A plastic actuator housing rests on a steel tube, and your ring carries it. The tube is 19.96 mm outside. A snap ring of 2 mm round wire sits half sunk in its groove, and the wire's mid-plane is our datum.

The housing's flat ledge comes down to 2.5 mm above the datum, inside a 26.2 mm recess. Over the ledge is the housing's O-ring bore, 22.3 mm wide, which starts with a lead-in cone 1.2 mm high, opening to 23.1 mm. The O-ring, 20 × 1.5 mm, has to stay above that cone.

The housing presses down with a steady 2.7 kN and is turned now and then with a spanner. The snap ring must not be able to climb out of its groove. Dry, indoors, up to 140 °C. 5,000 a year.

Round and small, with faces that must be true, the ring is turned from 304 bar and tumbled to take off the burrs on which the housing would scrape.

Its lower inside edge is a 45° cone that rests on the wire. Under load the cone pushes the wire inward as well as down, so the snap ring is held in its groove by the force it carries.

The collar is 26 mm across and 2.5 mm high. Outside the lead-in cone it gives the plastic ledge a ring of about 112 mm², so 2.7 kN presses with 24 MPa.

Above the collar a nose 22.1 mm across rises 1.2 mm and fills the lead-in cone's height. The O-ring rests on it in the straight part of the bore. The ring's own bore is 20.2 mm and slides over the tube.

The model, in build123d:

```python
"""Support ring."""

from math import sqrt
from build123d import *

LEAD_L = 1.2
TUBE_D = 20
WIRE_D, COLLAR_D, COLLAR_H = 2, 26, 2.5
BORE = 50
CAP_NOSE_D = 15
STEM_D = 5
COVER_RING, CAP_RING, TUBE_RING, STEM_RING = [(bore, 1.5, 1.15) for bore in (BORE, CAP_NOSE_D, TUBE_D, STEM_D)]


def section(*corners):
    """An upright sketch through corners (r, z), or (r, z, fillet radius)."""
    with BuildSketch(Plane.XZ) as sketch:
        with BuildLine():
            Polyline([c[:2] for c in corners], close=True)
        make_face()
        for r, z, radius in (c for c in corners if len(c) == 3):
            fillet(sketch.vertices().sort_by_distance((r, z, 0))[0], radius)
    return sketch.sketch


def room(ring):
    """The radius of the wall that an O-ring seals against."""
    return ring[0] / 2 + ring[2]


COLLAR_CONE = WIRE_D / sqrt(2)
COLLAR_INSIDE = [(TUBE_D / 2 + COLLAR_CONE, 0), (TUBE_D / 2 + 0.1, COLLAR_CONE - 0.1), (TUBE_D / 2 + 0.1, COLLAR_H + LEAD_L)]
COLLAR_NOSE = room(TUBE_RING) - 0.1  # holds the O-ring beyond the housing's lead-in

with BuildPart() as ring:
    revolve(section(*COLLAR_INSIDE, (COLLAR_NOSE, COLLAR_H + LEAD_L), (COLLAR_NOSE, COLLAR_H), (COLLAR_D / 2, COLLAR_H), (COLLAR_D / 2, 0)), Axis.Z)

result = ring.part
```
